At each corner of the cart's lift frame, something must hold the sheet shroud and whatever is bolted on in front or behind. One design for all four corners, please. Heights count from the floor, x from the centre plane.

It is welded to the end of a 40 mm square tube centred at x = 348.5, height 652. A 40 mm square rail passes over the tube from height 672 up, between x = 327.5 and 367.5, and mustn't touch. The shroud's side sheet begins at x = 368.5; its end sheet lies flat against the part, with M5 screws at x = 346, heights 462 and 652.

At x = 297, two M8 screws from inside hold either a front arm (593 and 614) or the rear bar's bracket (532 and 564), with a 14 mm cable passage at 548. Both must adjust in height, but the rear bar never below this setting. Each post carries about 2 kg and the odd knock. 800 a year.

Everything here lies in one plane, so the post is a flat plate, laser cut from 6 mm S235. That thickness gives the M5 shroud screws seven turns of thread, and it welds well to the tube's end. The seams run along the tube's inner side and underside only: the plate ends 3 mm below the tube's top and 2.5 mm short of its outer face, where a bead could lift the rail or press on the shroud.

It spans x = 258 to 366, which leaves 2.5 mm to the shroud's side, and heights 450 to 692. The corner under the rail is cut away with 3 mm of clearance, so the narrower upper part passes beside the rail.

One vertical slot serves both ends of the cart. It is 9 mm wide for M8, between screw positions 532 and 620. The front arm can so move either way. The rear bracket's lower screw already sits at the slot's bottom, so that bar can only go up. Below, the slot runs on to 485 at 6 mm wide, where no M8 screw enters. A 14 mm hole at 548 takes the cable. It would cost the rear bar's lower screw its seat: with the bar raised by 16 mm, the 13 mm head would drop into the hole, and a common 16 mm washer has only a 1 mm rim to bear on. Such a washer overlaps the hole from 1 to 31 mm up, so at every height that screw has a DIN 6340 clamping washer instead, 23 mm wide and 4 mm thick. Over the hole it keeps a 4.5 mm rim, and it is too stiff to dish as a thin one would. A 25 mm screw still reaches 15 mm into the bracket. At the bar's lowest setting the washer covers the lowest 2.5 mm of the hole, so it goes on once the plug is through. The bar's leads, 3 mm thick, rise with it from the hole into the 9 mm slot. A plug over 9 mm can't pass there, so it must go through the hole before the bar is raised. The front arm's screws stay clear of the hole until the arm is lowered by 30 mm. The threads are cut after welding.

The model, in build123d:

```python
"""Corner post. x and y are the vehicle's x and z. The slot lets the brackets be set to height."""

from build123d import *

CLEAR = {3: 3.4, 4: 4.5, 5: 5.5, 6: 6.6, 8: 9, 10: 11, 12: 13.5}  # ISO 273 clearance holes
SHROUD_W = 740
DECK_Z = 712
SHROUD_T = 1.5
SHROUD_X = SHROUD_W / 2
ARM_X = 297
RAIL_SIDE = 40
RAIL_GAP, RAIL_CLEAR = 1, 3  # beside the rail, and round it where it passes the shroud, which takes none of the load
RAIL_X = SHROUD_X - SHROUD_T - RAIL_GAP - RAIL_SIDE / 2
REAR_BAR_Z = 548
REAR_SCREW_Z = 16
REAR_LEAD_D = 14  # in the slot's path: a 23 x 4 clamping washer under the rear bar's lower screw bridges it
TUBE = 40
FRAME_TOP = DECK_Z - RAIL_SIDE
FRAME_Z = FRAME_TOP - TUBE
POST_T, POST_X, POST_Z, POST_SLOT_Z = 6, (258, 366), (450, 692), (485, 620)
POST_SLIT = 6  # below the rear bar's lower screw the slot takes no M8 screw, so the bar can't be set any lower
SHROUD_SCREW_X = 346
SHROUD_SCREW_Z = (462, FRAME_Z + TUBE / 2)
POST_SCREWS = [(SHROUD_SCREW_X, z) for z in SHROUD_SCREW_Z]

with BuildPart() as part:
    with BuildSketch() as shape:
        step, ledge = RAIL_X - RAIL_SIDE / 2 - RAIL_CLEAR, FRAME_TOP - RAIL_CLEAR
        Polygon((POST_X[0], POST_Z[0]), (POST_X[1], POST_Z[0]), (POST_X[1], ledge), (step, ledge), (step, POST_Z[1]), (POST_X[0], POST_Z[1]),
            align=None)
        fillet(shape.vertices(), 3)
        for low, width in ((POST_SLOT_Z[0], POST_SLIT), (REAR_BAR_Z - REAR_SCREW_Z, CLEAR[8])):
            with Locations((ARM_X, (low + POST_SLOT_Z[1]) / 2)):
                SlotCenterToCenter(POST_SLOT_Z[1] - low, width, rotation=90, mode=Mode.SUBTRACT)
        with Locations((ARM_X, REAR_BAR_Z)):
            Circle(REAR_LEAD_D / 2, mode=Mode.SUBTRACT)
        with Locations(*POST_SCREWS):
            Circle(5 / 2, mode=Mode.SUBTRACT)
    extrude(amount=POST_T)

result = part.part
```
